Inside a vacuum cup holder, a nickel-plated shaft of 9.95 mm (h7) slides 20 mm up and down. Your part is its lower guide, keeps it from turning, and ends its upward stroke. Datum: the part's underside and the shaft's axis.

It sits in a 14 mm H7 bore, 8.5 mm deep, against a shoulder that runs inward to 10.9 mm diameter; the underside ends flush with the bore's mouth. On one side a steel key, 3 mm wide, 6 mm long and round-ended, stands along the axis, centred at 4.25 mm height. It reaches from 3.8 to 6.8 mm off the axis and needs a close fit sideways. Opposite, at 3 mm height, an M2.5 screw comes in through the bore's wall and pulls the part against it. The screw's tip stops 5.2 mm from the axis.

Loads: 19 N sideways from the shaft, 21 N from the key, and the blow of a flat shaft collar, 11.8 mm across, on the underside. Greased, some dust, 10,000 a year.

This is a bearing first, so it is brass C360 left bare under the plated shaft. It is turned from round bar, with bore and outside cut in one chucking to keep them concentric.

The bore is 10 mm H7, which gives 0.05 mm of play. Less the 0.3 mm chamfers, 7.9 mm of length bears: 19 N / (10 × 7.9) = 0.24 MPa, and about 0.3 MPa on the side that the key's window opens.

Outside it measures 13.97 mm and slides into its seat. The wall is then 2 mm. The M2.5 hole is tapped right through it, so the screw gets 1.8 mm of thread, about 0.7 of its diameter.

The window for the key is a round-ended slot, 3.02 by 6.1 mm, open right through the wall. The 0.02 mm keeps the key from adding much free turn. A closed bridge of 1.2 mm remains above and below it.

The shaft's collar lands on a plain ring between 10.6 and 11.8 mm, 21 mm² in all, and the shoulder above backs it.

The model, in FreeCAD:

```python
"""Rotation stopper. Origin: its underside, which stops the shaft's collar. The tapped hole faces +x, and the key's window -x."""

import FreeCAD as App
import Part
from FreeCAD import Vector

LEAD_IN = 0.3  # chamfers where one piece enters another
STOPPER_SEAT_D, STOPPER_H = 14, 8.5  # H7
SCREW_Z = 3  # over the part's underside
KEY_W = 3
KEY_L = 6
KEY_Z = STOPPER_H / 2  # its middle, over the part's underside
GUIDE_D = 10  # H7
STOPPER_D = STOPPER_SEAT_D - 0.03  # h7
WINDOW_W, WINDOW_L = KEY_W + 0.02, KEY_L + 0.1
SCREW_D = 2.5

stopper = Part.makeCylinder(STOPPER_D / 2, STOPPER_H)
stopper = stopper.cut(Part.makeCylinder(GUIDE_D / 2, STOPPER_H))
stopper = stopper.makeChamfer(LEAD_IN, [e for e in stopper.Edges if isinstance(e.Curve, Part.Circle)])

r = WINDOW_W / 2
h = (WINDOW_L - WINDOW_W) / 2  # from the window's middle to its arcs' centres
a, b = Vector(0, -r, KEY_Z - h), Vector(0, r, KEY_Z - h)
c, d = Vector(0, r, KEY_Z + h), Vector(0, -r, KEY_Z + h)
slot = Part.Wire([
    Part.Arc(a, Vector(0, 0, KEY_Z - WINDOW_L / 2), b).toShape(),
    Part.LineSegment(b, c).toShape(),
    Part.Arc(c, Vector(0, 0, KEY_Z + WINDOW_L / 2), d).toShape(),
    Part.LineSegment(d, a).toShape(),
])
window = Part.Face(slot).extrude(Vector(-STOPPER_D / 2, 0, 0))
stopper = stopper.cut(window)

screw_hole = Part.makeCylinder(SCREW_D / 2, STOPPER_D / 2, Vector(0, 0, SCREW_Z), Vector(1, 0, 0))
stopper = stopper.cut(screw_hole)

result = stopper
Part.show(result)
```
